- Turns a motor's rotation into a circular motion of 1.0 mm radius for a shaking stage.
- Heights are from the motor's mounting face, on the shaft axis.
- Motor shaft: 6 mm, ending at 27, with a flat 0.5 deep on its top 15 mm. The flat faces the direction of the throw.
- Fixed web round the shaft: up to 16.
- Balance weight: 10 thick, underside at 29, with a 12.4 hole centred on the throw axis. Two M3 × 16 countersunk screws come down through it, 10.5 either side of the shaft, square to the throw.
- Stage bearing: 608, bore 8, width 7, lower face at 41, on the throw axis. Its inner ring is 12.5 across.
- Load: 55 N radial, turning with the crank at 2,000 rpm.
- 1,500 a year, indoors, dry.

Throw accuracy matters more here than strength. With 55 N at 3.5 mm from its shoulder, the 8 mm pin sees 193 N mm, or about 4 MPa. So the bearing sets the pin's size, and free-cutting steel is enough.

I turn hub and bore from bar, then grip the piece in jaws bored 1 mm off centre to turn the pin and the boss below it. The jaws fix the throw for the whole batch.

The hub is 28 across and 11 high. That leaves 2 mm of metal outside the two M3 threads and puts the balance weight's seat at 29. Above it a 12 mm boss rises to 41. Being under 12.5, its shoulder touches only the bearing's inner ring. The pin has 0.004 of interference and a lead-in, and stops 0.2 short of the bearing's upper face.

An M4 set screw, 5 above the hub's underside, bears on the shaft's flat, so the crank can't slip round.

CAD program (FreeCAD, mm):

```python
"""Eccentric.

z = 0 is the hub's underside, 18 above the motor's mounting face, on the shaft axis.
HUB_Z and CARRIER_Z count from a level 52 below that face.
"""

import FreeCAD as App
import Part
from FreeCAD import Vector

THROW = 1
MAIN_BEARING = (8, 22, 7)
SHAFT = (6, 27)
HUB_D, HUB_Z, HUB_H, BOSS_D, SET_SCREW_Z = 28, 70, 11, 12, 5
WEIGHT_HOLES = [(-10.5, 0), (10.5, 0)]
CARRIER_Z = 93
LEAD_IN = 0.5
FIT = 0.004


def drilling(d, depth):
    """A blind hole up from z = 0 with the drill's point."""
    point = Part.makeCone(d / 2, 0, 0.3 * d, Vector(0, 0, depth))
    return Part.makeCylinder(d / 2, depth).fuse(point)


def pin(d, length):
    """A crank pin above its shoulder, 0.2 short of its bearing's face."""
    straight = length - 0.2 - LEAD_IN
    tip = Part.makeCone(d / 2, d / 2 - LEAD_IN, LEAD_IN, Vector(0, 0, straight))
    return Part.makeCylinder(d / 2, straight).fuse(tip)


bore, _, w = MAIN_BEARING
neck = CARRIER_Z - HUB_Z - HUB_H

hub = Part.makeCylinder(HUB_D / 2, HUB_H)
boss = Part.makeCylinder(BOSS_D / 2, neck, Vector(0, -THROW, HUB_H))
crank_pin = pin(bore + FIT, w).translated(Vector(0, -THROW, HUB_H + neck))
body = hub.multiFuse([boss, crank_pin]).removeSplitter()

cuts = [drilling(SHAFT[0], HUB_H)]
for x, y in WEIGHT_HOLES:
    cuts.append(Part.makeCylinder(1.5, HUB_H + 2, Vector(x, y, -1)))
cuts.append(Part.makeCylinder(2, HUB_D, Vector(0, 0, SET_SCREW_Z), Vector(0, -1, 0)))

result = body.cut(cuts).removeSplitter()
Part.show(result)
```
